Design the core of a hand winch's drum, on which a 50 mm strap or a 5 mm rope winds with a pull of 4.4 kN. It turns on a fixed, greased steel tube of 15.875 mm outside diameter, between two cheeks 84 mm apart that must never pinch it. Two 2 mm steel flanges are welded on, with their outer faces 11 mm from the core's far end and 69.5 mm from it; the crank's torque comes in through the second and grows with the core's radius, the winch stands outdoors, and its owner will oil it once a season at best, without taking it apart.

A small core keeps the torque low, so this is drawn tube of 22 mm outside diameter with a 3 mm wall, in S355 because it has to be welded. A rope at mid-length bends it most. If it is held only at its ends, 4.4 kN × 83 mm / 4 = 91 N m, which gives 121 MPa in this section.

The 83 mm length leaves 1 mm of float between the cheeks. The 16 mm bore gives 0.125 mm of play on the fixed tube, enough for grease and for zinc on both surfaces. It is reamed after welding, since the heat distorts it.

A 3 mm oil hole sits 4 mm from the far end. That is outside the flange, so a can reaches it and the wound line never covers it. It is drilled in the bare tube, and the bending there is small.

The model, in CadQuery:

```python
"""Hub."""

import cadquery as cq

HUB_D = 22
HUB_L = 83
HUB_BORE, OIL_D, OIL_AT = 16, 3, 4  # greased at assembly, and oiled later through a hole near the far end

hub = cq.Workplane("XY").circle(HUB_D / 2).circle(HUB_BORE / 2).extrude(HUB_L)

oil_hole = cq.Workplane("YZ", origin=(0, 0, OIL_AT)).circle(OIL_D / 2).extrude(HUB_D)

result = hub.cut(oil_hole)
```
